In a robot's head two cameras nod together by 15 degrees each way, 0.25 kg with their carrier, which is the part wanted here, 300 times a year. Taking the tilt axis as origin (x aft, y right, z up, mm), a servo horn offers its face at y -40 with four M2.5 threads on a 12 mm circle, and at y 40 a shoulder screw with an M5 thread comes in through a bearing; the yoke's inner faces stand at ±41. The cameras, 32 and 26 mm square, look forward with their backs at x 23, centred at y 16 and -19, z 4, each with two M3 threads 8 mm above and below its centre and a USB-C plug in the middle of its back. A lens drum is screwed on from behind at y ±22, z -19 with 2.9 mm screws, and a lamp's lead passes at y -3, z -19.

A U of bent sheet reaches from the horn round behind the cameras to the bearing: 80 mm wide outside, which leaves about 1 mm to the yoke on each side. It is 3.04 mm aluminium 5052-H32, laser cut, with two bends.

The web's front face lies 23 mm behind the tilt axis, so the camera bodies straddle the axis and nearly balance. Even with all of the 0.25 kg at the lenses, 47 mm out, the servo would have to hold only 0.12 N m.

The web is 48 mm high, from 26 below the axis to 22 above, enough for the cameras' screws and the drum's. Behind each camera it has a 14 × 7 mm slot, so a USB-C plug can be pulled without removing the camera. A 7 mm hole takes a grommet for the lamp's lead.

The left leg has four clearance holes for the horn; the right one is tapped M5.

The part in build123d (millimetres):

```python
"""Cradle. Carries both cameras. The origin lies on the tilt axis."""

import math
from build123d import *

def circle(d, count, start=0, x=0, y=0):
    """The places on a bolt circle."""
    turns = [math.radians(start + 360 * k / count) for k in range(count)]
    return [(x + d / 2 * math.cos(t), y + d / 2 * math.sin(t)) for t in turns]


SHEET = 3.04
HORN_T = 4
HORN_PCD = 12
YOKE_Y = 44
CRADLE_X = 26
CRADLE_Z = (-26, 22)
CRADLE_Y = YOKE_Y - HORN_T
COLOUR_AT, THERMAL_AT, LAMP_AT, MASK_LEGS = (16, 4), (-19, 4), (-3, -19), [(-22, -19), (22, -19)]  # y, z
CAMERA_SCREWS = [(y, z + dz) for y, z in (COLOUR_AT, THERMAL_AT) for dz in (-8, 8)]
CAMERA_PLUG = (14, 7, 3)  # passes a USB-C plug's body


def folded(t, *points, radius=None):
    """The section of a bent sheet, from the corners of its middle line; the usual inside radius is one thickness."""
    with BuildSketch() as strip:
        with BuildLine():
            FilletPolyline(*points, radius=radius or 1.5 * t)
        trace(line_width=t)
    return strip.sketch


def rounded(w, h, r, x=0, y=0):
    with BuildSketch() as shape, Locations((x, y)):
        RectangleRounded(w, h, r)
    return shape.sketch


def holes(table):
    """A sketch of round holes, from a table of diameter: places."""
    with BuildSketch() as pattern:
        for d, places in table.items():
            with Locations(*places):
                Circle(d / 2)
    return pattern.sketch


x, y = CRADLE_X - SHEET / 2, CRADLE_Y - SHEET / 2
with BuildPart() as cradle:
    extrude(Plane.XY.offset(sum(CRADLE_Z) / 2) * folded(SHEET, (-13, -y), (x, -y), (x, y), (-13, y)), (CRADLE_Z[1] - CRADLE_Z[0]) / 2, both=True)
    extrude(Plane.YZ * holes({3.4: CAMERA_SCREWS + MASK_LEGS, 7: [LAMP_AT]}), CRADLE_X, mode=Mode.SUBTRACT)
    for at in (COLOUR_AT, THERMAL_AT):
        extrude(Plane.YZ * rounded(*CAMERA_PLUG, *at), CRADLE_X, mode=Mode.SUBTRACT)
    extrude(Plane.XZ * holes({2.9: circle(HORN_PCD, 4)}), CRADLE_Y, mode=Mode.SUBTRACT)
    extrude(Plane.XZ * holes({5: [(0, 0)]}), -CRADLE_Y, mode=Mode.SUBTRACT)

result = cradle.part
```
